Between the acrylic grip of a glass cutter and its sliding steel head sits this part, which carries the cutting force and holds the oil tube. All heights are from the grip's nose face, positive towards the glass. The grip offers a flat ring 16 mm across and a socket 11.3 mm wide at the mouth, drafted 0.5° a side and 11 mm deep.

The tube is 4.53 mm h7 from 4.5 to 10.5 mm and 4.44 mm elsewhere; it passes right through and must be held firmly and oil-tight. A coil spring, 6 mm outside, stands round it from 10.5 mm up to the head and shortens from 6 to 4 mm. The head, 18 x 6 mm in section, has to stop dead at 14.5 mm. It brings 150 N along the axis, or 30 N sideways at 45 mm. We need 200,000 a year for a cheap tool.

The tube needs a tight metal bore, and every feature is round, so I turn the neck from free-cutting brass bar.

The bore is reamed to 4.5 mm H7, which grips the tube's shank with 0.006 to 0.03 mm of interference and seals without sealant. A pocket 7 mm across and 4 mm deep swallows the whole spring at full stroke, so the head lands on the end face and not on the coils. That face is 9.2 mm across. The 6 mm thick head covers about 13.7 mm² of it, which makes 11 MPa at 150 N. Pocket, bore and face are cut in one chucking, so they run true.

A cove widens the body to a 14 mm shoulder that puts the thrust on the grip's face. Behind it an 11 mm spigot, 10.5 mm long, resists the sideways load. It is cemented in, and a groove 2 mm wide and 0.5 mm deep lets the cement lock it.

The model, in FreeCAD:

```python
"""Neck."""

import math

import FreeCAD as App
import Part
from FreeCAD import Vector

EDGE = 0.3
NECK_D, NECK_L, NECK_END_D, COVE_L, COVE_R = 14, 14.5, 9.2, 4.5, 7
SPIGOT_D, SPIGOT_L = 11, 10.5  # cemented into the socket
GROOVE_D, GROOVE_W, GROOVE_Z = 10, 2, -5  # the cement fills it and locks the neck in
SEAT_D, SEAT_Z = 7, 10.5  # spring pocket
BORE_D = 4.5  # reamed H7 in neck and head

# hollow cove, its middle bowed towards the axis
cove_start = Vector(NECK_D / 2, 0, NECK_L - COVE_L)
cove_end = Vector(NECK_END_D / 2, 0, NECK_L)
chord = cove_end - cove_start
sag = COVE_R - math.sqrt(COVE_R**2 - (chord.Length / 2) ** 2)
inward = Vector(-chord.z, 0, chord.x).normalize()
cove_mid = (cove_start + cove_end) * 0.5 + inward * sag
cove = Part.Arc(cove_start, cove_mid, cove_end).toShape()

outline = Part.makePolygon(
    [
        cove_end,
        Vector(SEAT_D / 2, 0, NECK_L),
        Vector(SEAT_D / 2, 0, SEAT_Z),
        Vector(BORE_D / 2, 0, SEAT_Z),
        Vector(BORE_D / 2, 0, -SPIGOT_L),
        Vector(SPIGOT_D / 2 - EDGE, 0, -SPIGOT_L),
        Vector(SPIGOT_D / 2, 0, -SPIGOT_L + EDGE),
        Vector(SPIGOT_D / 2, 0, GROOVE_Z - GROOVE_W / 2),
        Vector(GROOVE_D / 2, 0, GROOVE_Z - GROOVE_W / 2),
        Vector(GROOVE_D / 2, 0, GROOVE_Z + GROOVE_W / 2),
        Vector(SPIGOT_D / 2, 0, GROOVE_Z + GROOVE_W / 2),
        Vector(SPIGOT_D / 2, 0, 0),
        Vector(NECK_D / 2, 0, 0),
        cove_start,
    ]
)

profile = Part.Face(Part.Wire([cove] + outline.Edges))
neck = profile.revolve(Vector(0, 0, 0), Vector(0, 0, 1), 360)

result = neck
Part.show(result)
```
